Twenty thousand of these hubs a year link the shaft of a servo motor to the friction disc of its holding brake, passing 2 N m while the disc slides freely along them. Measured back from a shoulder on the shaft, the seat is 12.47 mm in diameter and carries a 4 x 4 x 8 mm key centred at 5 mm, with its top 7.75 mm from the axis. Retaining compound keeps the hub against the shoulder, and the key carries the torque. The disc occupies 3.7 to 9.4 mm and has twelve grooves 2.84 mm wide, from 20.2 mm out to 23.2 mm in diameter; an armature that must stay clear begins at 9.7 mm, and at assembly the disc is pushed on from behind, unseen, while the shaft is turned.

Twelve teeth round a keyed bore have the same section nearly all the way along, so the hub is pressed and sintered in steel and only its bore is reamed. Cutting the teeth would take far longer.

It is 9 mm long, which supports the disc and stops 0.7 mm short of the armature. The teeth are 2.6 mm wide and reach from 20 to 23 mm, with 0.12 mm of play all round so that the disc floats.

Over the last millimetre they taper by 0.7 mm, so they find the grooves as the shaft turns. A land of 0.15 mm at the foot of the taper spares the punch a feather edge.

The keyway clears the key by 0.3 mm at the top and leaves 1.75 mm between its corners and the tooth roots, or 1.6 mm beside the taper. The key's flank sees 320 N on 6 mm², or 53 MPa.

The part in CadQuery (millimetres):

```python
"""Brake hub."""

import cadquery as cq

HUB_KEY_W = 4
HUB_KEYWAY_RISE = 1.8
SLIDING = 0.03
SPLINES = 12
SPLINE_ROOT = 20
SPLINE_TIP = 23
SPLINE_W = 2.6
SPLINE_LEAD = 0.7
SPLINE_LEAD_L = 1
SPLINE_LAND = 0.15
HUB_BORE = 12.5
HUB_L = 9
STEP_EDGE = 0.3


def hub_keyway():
    return (
        cq.Workplane("XY")
        .box(HUB_BORE / 2 + HUB_KEYWAY_RISE, HUB_KEY_W + SLIDING, HUB_L, centered=(False, True, False))
        .edges("|Z")
        .fillet(0.25)
    )


def tip_section(z, inset):
    length = SPLINE_TIP - SPLINE_ROOT - inset
    return (
        cq.Sketch()
        .rect(length, SPLINE_W - 2 * inset)
        .vertices()
        .fillet(0.35)
        .moved(cq.Location((SPLINE_TIP / 2 - inset - length / 2, 0, z)))
    )


def hub_blank():
    """The splines, tapered toward the brake; a land at the foot of the taper spares the punch a feather edge."""
    blank = (
        cq.Workplane("XY")
        .circle(SPLINE_ROOT / 2)
        .extrude(HUB_L - SPLINE_LEAD_L)
        .union(cq.Workplane("XY").circle(SPLINE_ROOT / 2 - SPLINE_LAND).extrude(HUB_L))
    )
    tip = (
        cq.Workplane("XY")
        .placeSketch(
            tip_section(HUB_L - SPLINE_LEAD_L, SPLINE_LAND),
            tip_section(HUB_L, SPLINE_LAND + SPLINE_LEAD),
        )
        .loft()
    )
    spline = (
        cq.Workplane("XY")
        .box(SPLINE_TIP - SPLINE_ROOT, SPLINE_W, HUB_L - SPLINE_LEAD_L, centered=(True, True, False))
        .edges("|Z")
        .fillet(0.5)
        .translate((SPLINE_ROOT / 2, 0, 0))
        .union(tip)
    )
    for i in range(SPLINES):
        blank = blank.union(spline.rotate((0, 0, 0), (0, 0, 1), i * 360 / SPLINES))
    return blank


result = (
    hub_blank()
    .cut(hub_keyway())
    .faces("<Z")
    .workplane(origin=(0, 0, 0))
    .cskHole(HUB_BORE, HUB_BORE + 2 * STEP_EDGE, 90)
)
```
